This rod pushes a brake piston when the hand brake is pulled. Take the face toward the balls as zero.

Three 6 mm balls on a 19 mm circle lie between that face and a turning plate, 1 mm away at rest. Over 30° of turn they must lift the rod 1.2 mm, rolling half the angle on each plate. The rod itself may not turn: the housing offers a 29 mm pocket with three keyways, 5.8 mm wide, out to 17 mm radius. A return spring, 15.5 mm inside and 20.5 mm outside, presses on the other face, and a fixed flange lies 7 mm from zero.

A sleeve nut with 17 mm of thread, Tr 10 x 8 P2, follows pad wear. Both threads have thinned teeth, whose 0.4 mm of end play leaves the pads their running clearance. Its open end stands anywhere from 12.5 to 32.5 mm. Its core is 8 mm, and behind the thread its bore widens to 10.6 mm. When the nut is closest, the wide part ends 42.7 mm from zero, and a last stretch, 8 mm wide, ends at 44 mm. Worst load is 14 kN and 33 N m. It all runs in brake fluid, and we need 400,000 a year.

Rolling balls need a hard surface and the stem needs a tough core, so this is 16MnCr5: cold forged, lugs and tracks milled, thread cut, the plate case hardened and ground flat.

The plate is 27 mm across and 5.5 mm thick. Lifted 1.2 mm, it still clears the fixed flange by 0.3 mm. Three 5 mm lugs reach 16.4 mm radius, with 1 mm fillets at their roots. These fillets end at 14.3 mm radius, inside the pocket's wall at 14.5 mm. Fillets of 2.1 mm would run up the lugs to 15.1 mm, and under torque the keyways' edges would bear on them before the lugs' flanks touch. Each track rises 0.6 mm over 15°, and its section radius of 3.1 mm keeps the ball on the floor, off the edges.

The stem is 10 mm thick and ends at 43 mm, 1 mm short of the nut's floor. Its 1.5 mm chamfer reaches into the narrow end of the bore with 0.2 mm to spare. Its last 28 mm are threaded, which leaves 9 mm of full thread engaged at full wear. A 7.4 mm relief before the thread lets the nut's mouth pass when the pads are new. It is also the weakest section: 14 kN / 43 mm² = 326 MPa. The thread's 8 mm lead twists it too, by up to 14 kN x 8 mm / 2π = 17.8 N m, which adds 224 MPa of shear. Together they make about 507 MPa, carried by the quenched core, which yields at about 600 MPa.

CAD program (CadQuery, mm):

```python
"""Push rod."""

from math import hypot, radians, tan
import cadquery as cq

SWING = 30
LIFT = 1.2
BALL_D, TRACK_R, TRACK_ENDS, PLATE_GAP = 6, 9.5, (-3, SWING / 2), 1
TRACK_PLAY = 0.1  # a track's section has a larger radius than the ball, which rolls on its floor, clear of its edges
RAMP_LEAD = LIFT / SWING * 360
PLATE_T = 5.5
ROD_PLATE_D, LUG_W, LUG_R, LUG_ROOT = 27, 5, 16.4, 1  # the root fillets end inside the pocket's wall, clear of the keyways' edges
ROD_D, ROD_L, ROD_THREAD, ROD_RELIEF = 10, 43, 28, 3
ROD_LEAD = 8
ROD_STARTS = 4
ROD_CORE = 7.5
THREAD_TIP = 0.8
ROD_PITCH = ROD_LEAD / ROD_STARTS


def spun(profile):
    """Revolves (radius, height) corners about z."""
    return cq.Workplane("XZ").polyline(profile).close().revolve(360, (0, 0, 0), (0, 1, 0))


def tracks():
    """Three ball tracks that rise out of a plate whose face is z = 0."""
    low, high = (RAMP_LEAD * angle / 360 for angle in TRACK_ENDS)
    radius = BALL_D / 2 + TRACK_PLAY
    path = cq.Wire.makeHelix(RAMP_LEAD, high - low, TRACK_R, center=cq.Vector(0, 0, PLATE_GAP / 2 + TRACK_PLAY + low))
    section = cq.Plane(origin=path.positionAt(0), normal=path.tangentAt(0))
    track = cq.Workplane(section).circle(radius).sweep(path, isFrenet=True)
    ends = [
        cq.Workplane(obj=cq.Solid.makeSphere(radius, path.positionAt(k), path.tangentAt(k) * way, 0, 90, 360))
        for k, way in ((0, -1), (1, 1))
    ]
    return [
        shape.rotate((0, 0, 0), (0, 0, 1), turn + TRACK_ENDS[0])
        for turn in (0, 120, 240)
        for shape in (track, *ends)
    ]


def rod_plate():
    lugs = (
        cq.Workplane("XY")
        .polarArray(LUG_R - 3, 90, 360, 3)
        .rect(6, LUG_W)
        .extrude(PLATE_T)
        .edges("|Z")
        .fillet(1)
    )

    def is_root(edge):
        c = edge.Center()
        return abs(hypot(c.x, c.y) - ROD_PLATE_D / 2) < 0.01 and c.x < ROD_PLATE_D / 2 - 0.01

    return (
        cq.Workplane("XY")
        .circle(ROD_PLATE_D / 2)
        .extrude(PLATE_T)
        .union(lugs)
        .edges("|Z")
        .filter(is_root)
        .fillet(LUG_ROOT)
    )


def thread_grooves(root, crest, start, end):
    """The turns of the adjuster's trapezoidal groove that reach between two heights; one passes +x at start."""
    mouth = THREAD_TIP + abs(crest - root) * tan(radians(15))
    turn = (
        cq.Workplane("XZ")
        .polyline([(root / 2, -THREAD_TIP / 2), (crest / 2, -mouth / 2), (crest / 2, mouth / 2), (root / 2, THREAD_TIP / 2)])
        .close()
        .sweep(cq.Wire.makeHelix(ROD_LEAD, ROD_LEAD, ROD_D / 2), isFrenet=True)
    )
    return [turn.translate((0, 0, start + k * ROD_PITCH)) for k in range(-ROD_STARTS, int((end - start) / ROD_PITCH) + 2)]


def make_push_rod():
    start = ROD_L - ROD_THREAD
    thread = spun([(0, start), (ROD_D / 2, start), (ROD_D / 2, ROD_L - 1.5), (ROD_D / 2 - 1.5, ROD_L), (0, ROD_L)])
    for groove in thread_grooves(ROD_CORE, ROD_D + 0.4, start, ROD_L):
        thread = thread.cut(groove)

    relief_r = (ROD_CORE - 0.1) / 2
    stem = spun([
        (0, PLATE_T),
        (ROD_D / 2 + 1, PLATE_T),
        (ROD_D / 2, PLATE_T + 2),
        (ROD_D / 2, start - ROD_RELIEF),
        (relief_r, start - ROD_RELIEF),
        (relief_r, start),
        (0, start),
    ])
    rod = rod_plate().union(stem).union(thread)
    for cut in tracks():
        rod = rod.cut(cut.rotate((0, 0, 0), (1, 0, 0), 180))
    return rod


result = make_push_rod()
```
